Bottom plate of a hospital delivery robot's base; indoors, 600 a year. Positions are x/y in mm, x forward, y left, from midway between the drive wheels; its top lies 28 mm above the floor.

It holds castor blocks, M6, 154±22 and −168±22/±72; wheel forks, M6, 42/±122±11, and their 4 mm dowels, 42±7/±122; posts, M6, 75 and −105/±85; spring rods, M4, −50/±122; bumper guide, M5, 202.5/±14 and ±72; bumper stop, M4, 104/±197; skirt, 3.9 mm screws, −100 and 74/±202, −238/±75; battery strap, M5, −10±50/±84; hatch, M5, −10±95/±45; fan and two speakers, M3, ±16 diagonally about 116, 158 and −175/0.

The battery, 170 × 140 about −10/0, leaves downward by hand. Castors sweep 106 mm circles about 154 and −168/±140; tyres fill −80 to 68/±147 to ±193. The skirt's foot spans −249 to 93/±209, corner radii 84 at the rear. Ahead of it the bumper slides back over the plate, 1 mm above it at the nose; pushed right in, its front stands at 238, corner radii 114. A knock twists a fork's foot with 29 N m.

Almost everything bolts to one flat face, so this is a flat plate, laser-cut and then drilled, tapped and reamed in a jig. I choose 5 mm mild steel: an M6 thread gets five turns in it, so castor blocks need no nuts below. The 29 N m at a fork should bend it with roughly 100 MPa, an estimate still to be tested. Paint protects it.

The castors get 110 mm openings, 2 mm clear of their sweep. The front ones would leave no land at the rounded corners, so they run out through the edge. The rear ones keep about 8 mm of plate outside them.

The battery opening has 0.5 mm play all round and a 50 mm wide notch at each end, reaching 15 mm past the battery, for fingers. The tyre wells reach from x −84 to 76. Slots under the fan and speakers let air and sound through. The dowel holes are reamed to 4.05 mm, so that both dowels of a fork go in.

The model, in CadQuery:

```python
"""Chassis plate."""

import math
import cadquery as cq

HALF_W = 210
NOSE_X, NOSE_R, NOSE_CORNER = 233, 700, 105
TAIL_X, TAIL_R, TAIL_CORNER = -250, 750, 85
CHASSIS_T, CHASSIS_OFF = 5, -1  # steel: 29 N m from a wheel's fork bends it with 100 MPa
WELL_X, WELL_HALF, WELL_Y0, WELL_Y1 = -4, 80, 143, 197
ARM_Y = 122
FORK_X = 42
FORK_SCREW = 11
CHASSIS_DOWEL_HOLE = 4.05  # reamed in a jig, with room for both dowels of a fork
FORK_DOWELS = [(s * 7, 0) for s in (1, -1)]
SPRING_X = -50
CASTOR_XS, CASTOR_Y, CASTOR_OPENING, CASTOR_MOUTH = (154, -168), 140, 110, 80  # as far into the corners as they can swivel
BLOCK_Y = 72
BLOCK_SCREWS = 44
POSTS = [(x, s * 85) for x in (75, -105) for s in (-1, 1)]
SKIRT_LUG_OFF, SKIRT_LUG_XS, SKIRT_LUG_Y = -8, (-100, 74), 75
GUIDE_X0 = 190
GUIDE_X1 = 215
GUIDE_SCREWS = (-72, -14, 14, 72)
BACKING_POSTS = [(104, 197), (104, -197)]
BATTERY_X = -10
BATTERY_L = 170
BATTERY_W = 140
STRAP_SCREWS = (100, 168)
BATTERY_CORNER = 5
BATTERY_PLAY = 1
HATCH_SCREWS = (190, 90)
FINGER_W, FINGER_DEEP = 50, 15  # a notch at each end of the pack
FAN_X = 116
SPEAKER_XS = (158, -175)
FAN_HOLES = 32
CLEAR = {2: 2.4, 3: 3.4, 4: 4.5, 5: 5.5, 6: 6.6}  # clearance holes, ISO 273 medium
SIDES = (1, -1)


def polar(centre, radius, angle):
    return centre[0] + radius * math.cos(math.radians(angle)), centre[1] + radius * math.sin(math.radians(angle))


NOSE_CENTRE, TAIL_CENTRE = (NOSE_X - NOSE_R, 0), (TAIL_X + TAIL_R, 0)
NOSE_TURN = math.degrees(math.asin((HALF_W - NOSE_CORNER) / (NOSE_R - NOSE_CORNER)))
TAIL_TURN = math.degrees(math.asin((HALF_W - TAIL_CORNER) / (TAIL_R - TAIL_CORNER)))
FRONT_CORNER = polar(NOSE_CENTRE, NOSE_R - NOSE_CORNER, NOSE_TURN)
REAR_CORNER = polar(TAIL_CENTRE, TAIL_R - TAIL_CORNER, 180 - TAIL_TURN)
SKIRT_LUGS = [(x, s * y) for s in SIDES for x, y in [
    *((x, HALF_W + SKIRT_LUG_OFF) for x in SKIRT_LUG_XS),
    (TAIL_CENTRE[0] - math.sqrt((TAIL_R + SKIRT_LUG_OFF) ** 2 - SKIRT_LUG_Y ** 2), SKIRT_LUG_Y)]]
PLAN_ARCS = (  # centre, radius, from, to; counter-clockwise from the nose
    (NOSE_CENTRE, NOSE_R, -NOSE_TURN, NOSE_TURN), (FRONT_CORNER, NOSE_CORNER, NOSE_TURN, 90),
    (REAR_CORNER, TAIL_CORNER, 90, 180 - TAIL_TURN), (TAIL_CENTRE, TAIL_R, 180 - TAIL_TURN, 180 + TAIL_TURN),
    ((REAR_CORNER[0], -REAR_CORNER[1]), TAIL_CORNER, 180 + TAIL_TURN, 270), ((FRONT_CORNER[0], -FRONT_CORNER[1]), NOSE_CORNER, 270, 360 - NOSE_TURN))


def plan(off=0):
    """The plan as a closed wire, grown by off."""
    centre, radius, start, _ = PLAN_ARCS[0]
    end = polar(centre, radius + off, start)
    outline = cq.Workplane("XY").moveTo(*end)
    for c, r, a0, a1 in PLAN_ARCS:
        first, middle, last = (polar(c, r + off, a) for a in (a0, (a0 + a1) / 2, a1))
        if math.dist(end, first) > 0.01:
            outline = outline.lineTo(*first)
        outline = outline.threePointArc(middle, last)
        end = last
    return outline.close()


def grid(centre, dx, dy):
    return [(centre[0] + i * dx / 2, centre[1] + j * dy / 2) for i in SIDES for j in SIDES]


CASTORS = [(x, s * CASTOR_Y) for x in CASTOR_XS for s in SIDES]
BLOCKS = [(x, s * BLOCK_Y) for x in CASTOR_XS for s in SIDES]
BLOCK_HOLES = [(s * BLOCK_SCREWS / 2, 0) for s in SIDES]
BRIDGE_FEET = [(x + dx, y) for x, y in BLOCKS for dx, _ in BLOCK_HOLES]
FORK_PINS = [(FORK_X + x, s * ARM_Y) for s in SIDES for x, _ in FORK_DOWELS]
FORK_FEET = [(FORK_X, s * ARM_Y + t * FORK_SCREW) for s in SIDES for t in SIDES]
RODS = [(SPRING_X, s * ARM_Y) for s in SIDES]
GUIDE_X = (GUIDE_X0 + GUIDE_X1) / 2
GUIDE_FEET = [(GUIDE_X, y) for y in GUIDE_SCREWS]
STRAP_FEET = grid((BATTERY_X, 0), *STRAP_SCREWS)
HATCH_FEET = grid((BATTERY_X, 0), *HATCH_SCREWS)
FAN_SCREWS, SPEAKER_SCREWS = ([(x + s * FAN_HOLES / 2, s * FAN_HOLES / 2) for x in xs for s in SIDES] for xs in ((FAN_X,), SPEAKER_XS))
CHASSIS_TAPS = {6: BRIDGE_FEET, 5: STRAP_FEET + HATCH_FEET, 4: BACKING_POSTS, 3: FAN_SCREWS + SPEAKER_SCREWS}
HOLES = {  # diameter: centres
    CASTOR_OPENING: CASTORS[2:], CLEAR[6]: POSTS + FORK_FEET, CLEAR[5]: GUIDE_FEET,
    CLEAR[4]: RODS + SKIRT_LUGS, CHASSIS_DOWEL_HOLE: FORK_PINS, **CHASSIS_TAPS}


def rounded_block(length, width, radius):
    """A block as thick as the plate, with rounded corners."""
    return (
        cq.Workplane("XY")
        .box(length, width, CHASSIS_T, centered=(True, True, False))
        .edges("|Z").fillet(radius)
    )


plate = plan(CHASSIS_OFF).extrude(CHASSIS_T)

# the front castors' openings run out at the corners
opening = (
    cq.Workplane("XY")
    .circle(CASTOR_OPENING / 2)
    .extrude(CHASSIS_T)
    .union(cq.Workplane("XY").box(CASTOR_OPENING, CASTOR_MOUTH, CHASSIS_T, centered=(False, True, False)))
)
for x, y in CASTORS[:2]:
    plate = plate.cut(opening.rotate((0, 0, 0), (0, 0, 1), math.copysign(45, y)).translate((x, y, 0)))

# the four corners of each mouth
plate = (
    plate.edges("|Z")
    .filter(lambda e: any(math.dist((e.Center().x, e.Center().y), c) < 0.6 * CASTOR_OPENING for c in CASTORS[:2]))
    .fillet(2)
)

well = rounded_block(2 * WELL_HALF, WELL_Y1 - WELL_Y0, 14)
for s in SIDES:
    plate = plate.cut(well.translate((WELL_X, s * (WELL_Y0 + WELL_Y1) / 2, 0)))

# the battery goes in from below
battery = rounded_block(BATTERY_L + BATTERY_PLAY, BATTERY_W + BATTERY_PLAY, BATTERY_CORNER)
fingers = rounded_block(BATTERY_L + 2 * FINGER_DEEP, FINGER_W, 8)
plate = plate.cut(battery.union(fingers).translate((BATTERY_X, 0, 0)))

slots = (
    cq.Workplane("XY")
    .pushPoints([(x, y) for x in (FAN_X, *SPEAKER_XS) for y in (-12, -4, 4, 12)])
    .slot2D(22, 4)
    .extrude(CHASSIS_T)
)
plate = plate.cut(slots)

for d, centres in HOLES.items():
    plate = plate.cut(cq.Workplane("XY").pushPoints(centres).circle(d / 2).extrude(CHASSIS_T))

result = plate
```
